Under the drone's spray head a disc spins at up to 20,000 rpm and throws the liquid outward. It needs a shield above it that keeps mist off the head and stems and fingers off the vanes.

Datum: the head's flat underside, 45 mm across, and the 8 mm shaft in its middle. The disc is 84 mm across. Its upper face lies 14 mm below the datum, its vanes reach up to 11 mm below and its 13 mm hub to 6 mm below.

Liquid leaves the underside through a 5 mm hole, 14 mm from the axis, and must fall freely on the disc. A quarter turn to either side of it, 13 mm from the axis, are 3.4 mm holes for the M3 screws that hold the motor; they enter from below.

Crop chemicals, daily rinsing, knocks from stems. 600 a year.

The spray must leave sideways, so the shield covers the disc from above and ends higher than the disc's edge. I make it a shallow dish of PA6-GF30, 2 mm thick: it stands most crop chemicals and gives under a knock.

Its flat middle lies on the head's underside. From there it slopes out to 88 mm across, 2 mm beyond the disc all round, and ends in a short rim 10 mm below the datum. The vanes turn 1 mm under that rim and the disc's face 4 mm under it, so the film leaves the disc unhindered. That gap has a price: a stem thinner than 4 mm can still reach the vanes from the side, and a finger can touch the disc's bare edge, which runs at 88 m/s. The guard can't close it without stopping the spray, so its upper slope carries a warning on two opposite sides, in line with the screw holes: KEEP HANDS AWAY UNTIL DISC STOPS, in two curved lines of 4 mm capitals. It is laser-marked, light on black, which takes a laser-markable grade of the PA6-GF30. Chemicals and rinsing could loosen a label, and moulded letters, black on black, would be hard to read.

A 10 mm hole clears the shaft, and a 5 mm hole continues the liquid's way. Two 3.4 mm holes let the motor's own screws hold the guard too, so it needs no fasteners of its own. The rim leans slightly and thins to 1.6 mm at its end, which lets the dish leave a plain two-part mould.

CAD program (CadQuery, mm):

```python
"""Disc guard. z points up along the shaft; the head's flat underside lies at z = -200."""

import cadquery as cq

WAIST_D = 47
SPRAY_FLOOR = (-186, -200)
SPRAY_SCREW_R = 13
FEED_R = 14
DISC_D = 88


def outline(corners):
    """A sketch through corners (u, v) or (u, v, radius)."""
    points = [c[:2] for c in corners]
    sketch = cq.Sketch().polygon(points + points[:1])
    for u, v, *radius in corners:
        if radius:
            sketch = sketch.vertices(cq.selectors.NearestToPointSelector((u, v, 0))).fillet(radius[0]).reset()
    return sketch


def lathed(corners):
    """Revolves corners (r, z) about z."""
    return cq.Workplane("XZ").placeSketch(outline(corners)).revolve(360, (0, 0, 0), (0, 1, 0))


# x, y, diameter
BODY_HOLES = [*((0, side * SPRAY_SCREW_R, 3.4) for side in (-1, 1)), (FEED_R, 0, 5)]
GUARD_T = 2
GUARD_TOP = SPRAY_FLOOR[1]
GUARD_R = DISC_D / 2
# The upper slope is laser-marked in line with each screw hole: KEEP HANDS AWAY / UNTIL DISC STOPS, capitals 4 high
GUARD = [
    (5, GUARD_TOP),
    (WAIST_D / 2 + 1, GUARD_TOP, 12),
    (GUARD_R - 0.2, GUARD_TOP - 5, 2),
    (GUARD_R, GUARD_TOP - 10),
    (GUARD_R - GUARD_T + 0.4, GUARD_TOP - 10),
    (GUARD_R - GUARD_T, GUARD_TOP - 6.5),
    (WAIST_D / 2 + 1, GUARD_TOP - GUARD_T, 10),
    (5, GUARD_TOP - GUARD_T),
]

guard = lathed(GUARD)
for x, y, d in BODY_HOLES:
    guard = guard.cut(cq.Workplane("XY", origin=(x, y, GUARD_TOP)).circle(d / 2).extrude(-3))

result = guard
```
